- One of 18 fixed teeth in a cycloidal reducer; hardened lobes roll and slide past it.
- It lies in a half-round groove, 8 mm across, in an iron housing, and is free to turn there.
- The groove is 24 mm long. A bearing ring closes one end and a flat spacer the other.
- Two lobed discs, each 12 mm thick, press on it side by side, with up to 4.6 kN from one disc.
- Play between pin, groove and lobe shows up as lost motion at a wheel, so fit matters to a few thousandths of a millimetre.
- Grease lubricated.
- 54,000 a year.

Rolling contact at 4.6 kN calls for bearing steel hardened right through, here 100Cr6 at 61 HRC. A plain cylinder is enough, because groove, lobes and end faces already hold it.

At 54,000 a year, pieces cropped from wire and upset in a closed die waste almost nothing. After hardening, both ends are ground and the diameter is ground centreless.

The diameter is 7.995 mm, so the pin can turn in its 8 mm groove with only 0.005 mm of play. Sorting in classes of 0.002 mm lets the assembler match pins to a housing, which costs less than holding every groove and pin that closely.

It is 23.8 mm long and so has 0.1 mm free at each end. Chamfers of 0.5 mm help it into the groove.

The part in CadQuery (millimetres):

```python
"""Ring pin."""

import cadquery as cq

CHAMFER = 0.5  # lead-in at both ends
END_PLAY = 0.1  # at each end of the pin
RING_Z0, RING_Z1 = 26, 50  # the groove's ends, as heights in the reducer; the pin itself is drawn from z = 0
PIN_D = 8
PIN_L = RING_Z1 - RING_Z0 - 2 * END_PLAY
PIN_PLAY = 0.005  # off the pin's diameter; at these sizes the mesh has 1.1 arcmin of backlash

result = (
    cq.Workplane("XY")
    .circle((PIN_D - PIN_PLAY) / 2)
    .extrude(PIN_L)
    .edges("%CIRCLE")
    .chamfer(CHAMFER)
)
```
